- Purpose: anchor the two slot bands of an air cylinder inside its end cap, each releasable by itself.
- Datum: cap outer face (y = 0) and bore axis (x outward).
- Room: a window 8.6 mm wide, x 8.5 to 16.5, open at both ends, 16.5 mm long. It has a flat ledge either side of the inner band, and its two outer corners are rounded to 2 mm.
- Inner band: polyurethane, 6 mm wide at its foot, narrowing to 3 mm at x 10 below a bead 3.6 mm wide; x 9 to 11.1 at its middle, resting on a round floor. It is held stretched by 1% and must not creep out.
- Outer band: steel, 0.1 mm thick, 6.2 mm wide, underside at x 14.5. It ends at y 8.2 and is held by an M2.5 x 3 screw at y 11.5.
- An M3 x 6 set screw at y 4.5 pushes inward; its point stands at x 14 when tight. Tightened to 0.3 N m, about 500 N.
- The part goes in from the cap's end after the inner band is laid.
- 3,000 a year.

The soft band must be gripped by a set amount, not by feel. So the block stands on two feet, 0.9 mm wide, and the screw presses until they meet the ledges. The jaw between them then lies at x 10.6 and squeezes the 2.1 mm band by 0.5 mm, about a quarter. Two gullets 0.3 mm deep leave three teeth, which bite against creep.

The block is 8 mm wide and reaches x 15.6. The 0.9 mm left above lets it be lifted 0.6 mm and slid in over the band's bead.

From y 7 the top steps down to x 14.5 as a bed for the steel band, with a through M2.5 thread. Below this bed the channel is raised to x 11.3, so the soft band lies free. The set screw's point stands in a 3.2 mm pit and pins the block lengthwise.

It is milled from rectangular free-cutting steel bar, because small threads and teeth must survive repeated service, and blackened.

CAD program (build123d, mm):

```python
"""Band clamp."""

import math
from collections import namedtuple
from build123d import *

Holes = namedtuple("Holes", "spots way d depth lead tap thread flat", defaults=(0, 0, 0, False))
PX = (1, 0, 0)
NX = (-1, 0, 0)
SIDES = (-1, 1)
TAP_DRILL = {2: 1.6, 2.5: 2.05, 3: 2.5, 4: 3.3, 5: 4.2, 6: 5.0}
DRILL_POINT = 0.3  # height of a 118 degree point, in diameters
LEAD = 0.3  # lead-in chamfer of holes
BORE = 18  # sized to H9 by the extruder, and hard anodised
SEAT_W = 6
SEAT_FOOT = math.sqrt(BORE**2 - SEAT_W**2) / 2
RECESS_X = 13.5
SEAL_TOP = 11.1
STRIP_T = 1
COVER_X = RECESS_X + STRIP_T
CAP_X = 20
WINDOW_X = 16.5
COVER_SCREW_Y, JACK_SCREW_Y = 11.5, 4.5
CLAMP_W, CLAMP_TOP, CLAMP_CHAMFER = 8, WINDOW_X - 0.9, 0.8
CLAMP_FROM, CLAMP_STEP, CLAMP_TO = 2, 7, 15.5  # along the cap, from its end face
CHANNEL_W, CHANNEL_X = SEAT_W + 0.2, SEAL_TOP + 0.2  # the sealing band lies between the feet
JAW_X = SEAL_TOP - 0.5  # three teeth under the screw squeeze it by a quarter
GULLET_W, GULLET_PITCH, GULLET_DEEP = 1.5, 2, 0.3  # between the teeth
JACK_SCREW_L = 6  # tightened to 0.3 N m; its point stands in a pit of the clamp, and pins it


def tapped(spots, way, size, thread, depth, lead=LEAD):
    """A pattern of metric tapped holes."""
    return Holes(spots, way, TAP_DRILL[size], depth, lead, size, thread)


COVER_TAP = tapped([(COVER_X, COVER_SCREW_Y, 0)], NX, 2.5, COVER_X - CHANNEL_X, COVER_X - CHANNEL_X, 0)
JACK_PIT = Holes([(CLAMP_TOP, JACK_SCREW_Y, 0)], NX, 3.2, CLAMP_TOP - CAP_X + JACK_SCREW_L, flat=True)


def cut_holes(*patterns):
    """Cuts hole patterns into the part that is being built."""
    for h in patterns:
        mouth = (h.tap or h.d) / 2
        steps = [(mouth + h.lead, 0), (mouth, h.lead)] if h.lead else [(mouth, 0)]
        if h.tap and h.thread < h.depth:
            steps += [(mouth, h.thread), (h.d / 2, h.thread)]
        steps += [(steps[-1][0], h.depth), (0, h.depth + (0 if h.flat else DRILL_POINT * h.d))]
        with Locations(*[Plane(spot, z_dir=h.way) for spot in h.spots]):
            add(turned([(0, 0), *steps]), mode=Mode.SUBTRACT)


def turned(outline):
    """The solid that an outline of (radius, z) sweeps about z."""
    with BuildPart() as part:
        with BuildSketch(Plane.XZ):
            Polygon(*outline, align=None)
        revolve(axis=Axis.Z)
    return part.part


def across(y, way=1):
    """The plane across the bore at y. With way -1 its sketch axes are x and z; with 1 they are x and -z."""
    return Plane((0, y, 0), x_dir=PX, z_dir=(0, way, 0))


from_corner = (Align.MIN, Align.MIN, Align.CENTER)
with BuildPart() as clamp:
    with BuildSketch(across(CLAMP_FROM)) as section:
        with Locations((SEAT_FOOT, 0)):
            Rectangle(CLAMP_TOP - SEAT_FOOT, CLAMP_W, align=(Align.MIN, Align.CENTER))
            Rectangle(JAW_X - SEAT_FOOT, CHANNEL_W, align=(Align.MIN, Align.CENTER), mode=Mode.SUBTRACT)
        chamfer(section.vertices().group_by(Axis.X)[-1], CLAMP_CHAMFER)
    extrude(amount=CLAMP_TO - CLAMP_FROM)
    with Locations((COVER_X, CLAMP_STEP, 0)):  # the cover band's bed
        Box(CLAMP_W, CLAMP_TO, CLAMP_W, align=from_corner, mode=Mode.SUBTRACT)
    with BuildSketch(Plane.YZ.offset(JAW_X)):  # under the bed the sealing band lies free
        with Locations((CLAMP_STEP, 0)):
            RectangleRounded(CLAMP_TO, CHANNEL_W, GULLET_W, align=(Align.MIN, Align.CENTER))
    extrude(amount=CHANNEL_X - JAW_X, mode=Mode.SUBTRACT)
    with BuildSketch(Plane.YZ.offset(JAW_X)):
        with Locations(*[(JACK_SCREW_Y + s * GULLET_PITCH / 2, 0) for s in SIDES]):
            SlotOverall(SEAT_W, GULLET_W, rotation=90)
    extrude(amount=GULLET_DEEP, mode=Mode.SUBTRACT)
    cut_holes(COVER_TAP, JACK_PIT)

result = clamp.part
```
